A robot's encoders keep their turn counts from a small cell. The cell sits on a circuit board inside a steel hood and must be changed from outside. Design the cover that closes the opening and brings the board out with it. Origin at the opening's centre, y up.

- Opening: 78 wide, 70 high, in a flat wall 114 wide.
- Nuts in the wall: M3 at x −32, 0 and 32, y −48.
- Board: 70 × 60, behind the cover, with holes for M3 at x ±18, y −3 and 25. Its solder tails need 5 mm between board and cover.
- An earth stud's head in the wall at (−30, −65) should be hidden.
- Nothing may stick out to catch a wiping cloth.
- 100 a year.

One flat plate does both jobs: it covers the opening and carries the board. It is 100 × 145, which laps the opening by 11 at each side and 7.5 at the top. It runs down to y = −102.5 and so hides the nuts and the stud's head.

I take 5052 sheet, 3 thick, cut by laser. The thickness lets an M3 countersink of 1.9 end inside the plate, so the screw heads lie flush. Four 4.2 holes take pressed standoffs, 10 long over all, which hold the board 7 mm behind the plate; 5052 is soft enough to press them in.

All three screws are in one row below the opening, where the wall has its nuts. The 90 mm above them are held by the plate's own stiffness alone. Corners are rounded to 2.

CAD program (OpenSCAD, mm):

```openscad
/*
Battery panel. Comes off from outside, with the board and its cell.

The origin is at the centre of the plate's back, 30 below the opening's centre: y here is the brief's y plus 30. z points outward.
*/

$fn = 96;

SCREW = 3;
CLEAR = 3.4;
PANEL_W = 100;
PANEL_H = 145;
PANEL_T = 3;
PANEL_R = 2;
STANDOFFS = [for (x = [-18, 18], y = [27, 55]) [x, y]];
FRONT_SCREWS = [for (x = [-32, 0, 32]) [x, -18]];
CLINCH_D = 4.2;
eps = 0.01;


// Clearance for an ISO 10642 screw, down from the origin.
module countersunk(d, clear, depth) {
    translate([0, 0, -depth - eps])
        cylinder(d = clear, h = depth + 2 * eps);
    // The head's sides slope at 45 degrees.
    translate([0, 0, -0.62 * d])
        cylinder(r1 = d / 2, r2 = 1.12 * d + eps, h = 0.62 * d + eps);
}


module panel(places, d) {
    linear_extrude(PANEL_T)
        difference() {
            offset(r = PANEL_R)
                square([PANEL_W - 2 * PANEL_R, PANEL_H - 2 * PANEL_R], center = true);
            for (p = places)
                translate(p)
                    circle(d = d);
        }
}


difference() {
    panel(STANDOFFS, CLINCH_D);
    for (p = FRONT_SCREWS)
        translate([p[0], p[1], PANEL_T])
            countersunk(SCREW, CLEAR, PANEL_T);
}
```
